This part takes the main current off the top of a thyristor chip and down to the copper beside it: 180 A RMS, switched all day. Each module has two, so we need 400,000 a year.

Datum is the chip's centre at the level of the copper it stands on, x towards the landing. The chip is 12 mm square and 0.4 mm thick. On it lies a 10 mm square molybdenum buffer, top at 1.4 mm. The buffer's corner beyond x -2.2 and y -0.6 is cut away, because wires are bonded to the chip at (-4.6, -4.6) and, on one of the two chips, (-4.6, -2.6) after this part is in place. The bonding tool comes from above.

The landing copper starts at x 7.2 and spans y -6.3 to -0.45. A terminal's foot stands at x 11.5. Copper at up to 1200 V difference begins at y 0.45. The chip's edge is live as well. Everything lies under silicone gel.

The bridge is stamped from 1 mm copper strip in a progressive die and soldered at both ends. Carrying 180 A in 0.4 mm aluminium wires at 100 A/mm² would take fifteen, each with two bonds to fatigue.

- **Body:** it stops at x -2.2, level with the buffer's cut-away, so the bonding tool can reach both pads. It is 12 mm wide.
- **Tail:** 5.25 mm wide, ending at y -0.75 to stay on its own landing. This is the smallest section, at 180/5.25 = 34 A/mm². It is short and cooled at both ends.
- **Step:** it drops 1.4 mm at 40° and passes about 0.6 mm from the chip's edge. That gap relies on the gel and needs a voltage test.
- **Foot:** about 3 mm lies flat on the landing. The tail ends at x 11, 0.5 mm short of the terminal.
- **Hole:** 2 mm, over the buffer. It vents the solder and also takes the die's pilot.

Inside bend radii are 0.8 mm.

The model, in OpenSCAD:

```openscad
// Bridge.

$fn = 96;

GAP = 0.9;   // bare ceramic round each island
LAND = 0.3;  // copper round what is soldered on
CHIP_T = 0.4;
BUFFER = 10;
BUFFER_T = 1;
NOTCH_AT = 2.2;
BRIDGE_W = 12;
BRIDGE_REACH = 11;
STEP_X = 5.9;
STEP_ANGLE = 40;
VENT_D = 2;
TAIL_W = (BRIDGE_W - GAP) / 2 - LAND;
VENT_X = (BUFFER / 2 - NOTCH_AT) / 2;
STRAP_T = 1;
BEND_R = 0.8;
CUT_R = 0.5;
STEP = CHIP_T + BUFFER_T;
EPS = 0.01;

// The strip runs past the plan by EPS at both ends.
BRIDGE_LINE = [
    [BRIDGE_REACH + EPS, STRAP_T / 2],
    [STEP_X + STEP / tan(STEP_ANGLE), STRAP_T / 2],
    [STEP_X, STEP + STRAP_T / 2],
    [-NOTCH_AT - EPS, STEP + STRAP_T / 2]
];
BEND_STEPS = 16;

function heading(a, b) = atan2(b.y - a.y, b.x - a.x);
function left(angle) = [-sin(angle), cos(angle)];

// Points of one bend: r is the middle line's radius, side the distance to its left.
function bend(a, b, c, r, side) =
    let (
        start = heading(a, b),
        turn = atan2(cross(b - a, c - b), (b - a) * (c - b)),
        s = sign(turn),
        tangent = b - r * tan(abs(turn) / 2) * [cos(start), sin(start)],
        centre = tangent + s * r * left(start)
    )
    [for (i = [0 : BEND_STEPS])
        centre + (side - s * r) * left(start + turn * i / BEND_STEPS)];

// One edge of the strip, from the first point of the line to the last.
function strip_edge(line, r, side) =
    let (n = len(line))
    concat(
        [line[0] + side * left(heading(line[0], line[1]))],
        [for (i = [1 : n - 2])
            each bend(line[i - 1], line[i], line[i + 1], r, side)],
        [line[n - 1] + side * left(heading(line[n - 2], line[n - 1]))]
    );

// The edge view of a strip that is bent along a middle line.
module bent_section(line, thickness) {
    r = BEND_R + thickness / 2;
    one = strip_edge(line, r, thickness / 2);
    other = strip_edge(line, r, -thickness / 2);
    polygon(concat(one, [for (i = [len(other) - 1 : -1 : 0]) other[i]]));
}

edge = BRIDGE_W / 2;

module plan() {
    difference() {
        // Round the inner corner and the outer ones.
        offset(r = CUT_R) offset(r = -2 * CUT_R) offset(delta = CUT_R)
            polygon([
                [-NOTCH_AT, -edge],
                [BRIDGE_REACH, -edge],
                [BRIDGE_REACH, TAIL_W - edge],
                [BUFFER / 2 - CUT_R, TAIL_W - edge],
                [BUFFER / 2 - CUT_R, edge],
                [-NOTCH_AT, edge]
            ]);
        translate([VENT_X, 0])
            circle(d = VENT_D);
    }
}

module bridge() {
    intersection() {
        translate([0, 0, -EPS])
            linear_extrude(height = STEP + STRAP_T + 2 * EPS)
                plan();
        rotate([90, 0, 0])
            linear_extrude(height = 2 * BRIDGE_W, center = true)
                bent_section(BRIDGE_LINE, STRAP_T);
    }
}

bridge();
```
